This shaft joins the load flange, bearings, magnet wheel and encoder of a direct drive table round an 8 mm air line, under 700 N, 20 N m of tilt and 5.8 N m at 1,700 rpm. Depths run from the flange's joint face: flange spigot Ø20 × 2.5, six M4 screws on Ø50 reaching in 5 mm and a 3 mm pin on Ø35; a fixed ring with a Ø58 bore from 3.5 to its floor at 6.5; two 40 × 52 × 7 bearings at 6.5 to 13.5 and 15.5 to 22.5, inner ring faces to Ø44.2, clamped by an M39 × 1 nut; the magnet wheel's joint at 29.5, bore Ø24, six M3 and a 3 mm pin on Ø30.5; the encoder hub's joint at 53, recess Ø24 × 3, three M2.5 and a 2.5 mm pin on Ø18.5. Face runout may be 15 µm; 1,000 a year.

Torque is no issue: at the Ø37.4 thread relief, 5.8 N m makes 16 × 5,800 / (π × 37.4³) = 0.6 MPa. Truth of running decides, so the shaft is one piece of C45, which grows as the bearing rings do.

All seats are turned in one chucking. The bearing seat, its shoulder, the flange's face and its recess are then ground in one holding. The seat is gauged to the measured rings, 0 to 0.002 mm tight.

The Ø57 head leaves 0.5 mm to the fixed ring, at its side and below, which keeps coarse dirt from the bearings; fine dust can pass. The shoulder is Ø43.4 where it meets the inner ring, within that ring's face. The seat ends 1 mm short of the lower ring's end, so the nut presses on the ring and not on the shaft.

The Ø23.96 tail centres both magnet wheel and encoder hub, and guides the wheel while it is fitted. A Ø10 bore passes the air line.

CAD program (CadQuery, mm):

```python
"""Shaft, head up, at its heights over the table's base. The flange's joint face, from which the depths run down, is at z = 68."""

from math import cos, dist, radians, sin
import cadquery as cq

PITCH = {2: 0.4, 2.5: 0.45, 3: 0.5, 4: 0.7, 5: 0.8}  # ISO metric coarse
SMALL_FIT = 0.04
EDGE = 0.3  # broken edges
LEAD_IN = 0.5
PIN_D = 3
PIN_PRESS = 0.02
PIN_DEPTH = 5
BORE_D = 10
BOLT_CIRCLE, BOLTS, BOLT_ANGLE, BOLT_THREAD = 50, 6, 30, 4
DOWEL_CIRCLE = 35
CLOCK_ANGLE = 30
PILOT_D, PILOT_Z = 20, 65.5
BEARING_D = 40
BEARING_B = 7
BEARING_TOP = 61.5
RING_PRESS = 0.001
INNER_SEAT_D = BEARING_D + RING_PRESS
SPACER_L = 2
UPPER_Z = BEARING_TOP - BEARING_B
LOWER_TOP = UPPER_Z - SPACER_L
LOWER_Z = LOWER_TOP - BEARING_B
HEAD_D, HEAD_Z, HEAD_TOP = 57, 62, 68
SHOULDER_D, UNDERCUT_D, UNDERCUT_W = 43.4, 39.4, 1.5
NUT_THREAD, NUT_RELIEF_D, RELIEF = 39, 37.4, 2  # M39 x 1 and the width of its relief
TAKE_UP = 1  # the lower inner ring stands so far past its seat, and the two rings may be 0.5 narrow
NUT_RELIEF_Z = LOWER_Z + TAKE_UP - RELIEF
STEP_Z = 38.5  # the yoke is bolted to this step
TAIL_D, TAIL_Z = 24, 15  # takes the yoke 1 mm before its magnets reach the stator's steel, and guides it home
YOKE_CIRCLE, YOKE_SCREWS, YOKE_THREAD, YOKE_DEPTH, YOKE_PIN_ANGLE = 30.5, 6, 3, 7, 30
HUB_CIRCLE, HUB_SCREWS, HUB_THREAD, HUB_DEPTH = 18.5, 3, 2.5, 5.75
HUB_PIN_D = 2.5
HUB_PIN_DEPTH = 3.5
HUB_PIN_ANGLE = 60
SHAFT_TAIL = [(TAIL_D - SMALL_FIT, TAIL_Z, LEAD_IN), (TAIL_D - SMALL_FIT, STEP_Z), (NUT_THREAD, STEP_Z, 0.7)]
SHAFT_RELIEF = [(NUT_THREAD, NUT_RELIEF_Z), (NUT_RELIEF_D, NUT_RELIEF_Z), (NUT_RELIEF_D, NUT_RELIEF_Z + RELIEF)]
SHAFT_SEAT = [(INNER_SEAT_D, NUT_RELIEF_Z + RELIEF, EDGE)]
SHAFT_UNDERCUT = [(INNER_SEAT_D, BEARING_TOP - UNDERCUT_W), (UNDERCUT_D, BEARING_TOP - UNDERCUT_W), (UNDERCUT_D, BEARING_TOP)]
SHAFT_HEAD = [(SHOULDER_D, BEARING_TOP), (SHOULDER_D + 0.6, HEAD_Z), (HEAD_D, HEAD_Z, EDGE), (HEAD_D, HEAD_TOP, EDGE)]
SHAFT_RECESS = [(PILOT_D, HEAD_TOP, LEAD_IN), (PILOT_D, PILOT_Z - 0.3), (BORE_D, PILOT_Z - 0.3, EDGE)]


def polar(radius, angle):
    """The point at a radius and an angle."""
    a = radians(angle)
    return radius * cos(a), radius * sin(a)


def chamfered(corners):
    """The points (radius, height) of a closed turned outline, with its chamfers cut."""
    points = [(d / 2, z) for d, z, *_ in corners]
    outline = []
    for k, (here, corner) in enumerate(zip(points, corners)):
        if len(corner) == 2:
            outline.append(here)
            continue
        for other in (points[k - 1], points[(k + 1) % len(points)]):
            outline.append(tuple(a + (b - a) * corner[2] / dist(here, other) for a, b in zip(here, other)))
    return outline


def from_above(z):
    return cq.Workplane("XY", origin=(0, 0, z))


def from_below(z):
    return cq.Workplane(cq.Plane(origin=(0, 0, z), xDir=(1, 0, 0), normal=(0, 0, -1)))


def tapped_hole(places, d, depth):
    """A blind thread, drilled three pitches deeper."""
    return places.cboreHole(d - PITCH[d], d, depth, depth + 3 * PITCH[d])


outline = chamfered(SHAFT_TAIL + SHAFT_RELIEF + SHAFT_SEAT + SHAFT_UNDERCUT + SHAFT_HEAD + SHAFT_RECESS + [(BORE_D, TAIL_Z)])
shaft = cq.Workplane("XZ").polyline(outline).close().revolve(360, (0, 0, 0), (0, 1, 0))

shaft = (
    shaft.copyWorkplane(from_above(HEAD_TOP))
    .polarArray(BOLT_CIRCLE / 2, BOLT_ANGLE, 360, BOLTS)
    .hole(BOLT_THREAD, HEAD_TOP - BEARING_TOP)
    .copyWorkplane(from_above(HEAD_TOP))
    .pushPoints([polar(DOWEL_CIRCLE / 2, CLOCK_ANGLE)])
    .hole(PIN_D - PIN_PRESS, PIN_DEPTH)
)

yoke_screws = shaft.copyWorkplane(from_below(STEP_Z)).polarArray(YOKE_CIRCLE / 2, 0, 360, YOKE_SCREWS)
shaft = (
    tapped_hole(yoke_screws, YOKE_THREAD, YOKE_DEPTH)
    .copyWorkplane(from_above(STEP_Z))
    .pushPoints([polar(YOKE_CIRCLE / 2, YOKE_PIN_ANGLE)])
    .circle((PIN_D - PIN_PRESS) / 2)
    .cutBlind(PIN_DEPTH)
)

hub_screws = shaft.copyWorkplane(from_below(TAIL_Z)).polarArray(HUB_CIRCLE / 2, 0, 360, HUB_SCREWS)
shaft = (
    tapped_hole(hub_screws, HUB_THREAD, HUB_DEPTH)
    .copyWorkplane(from_above(TAIL_Z))
    .pushPoints([polar(HUB_CIRCLE / 2, HUB_PIN_ANGLE)])
    .circle((HUB_PIN_D - PIN_PRESS) / 2)
    .cutBlind(HUB_PIN_DEPTH)
)

result = shaft
```
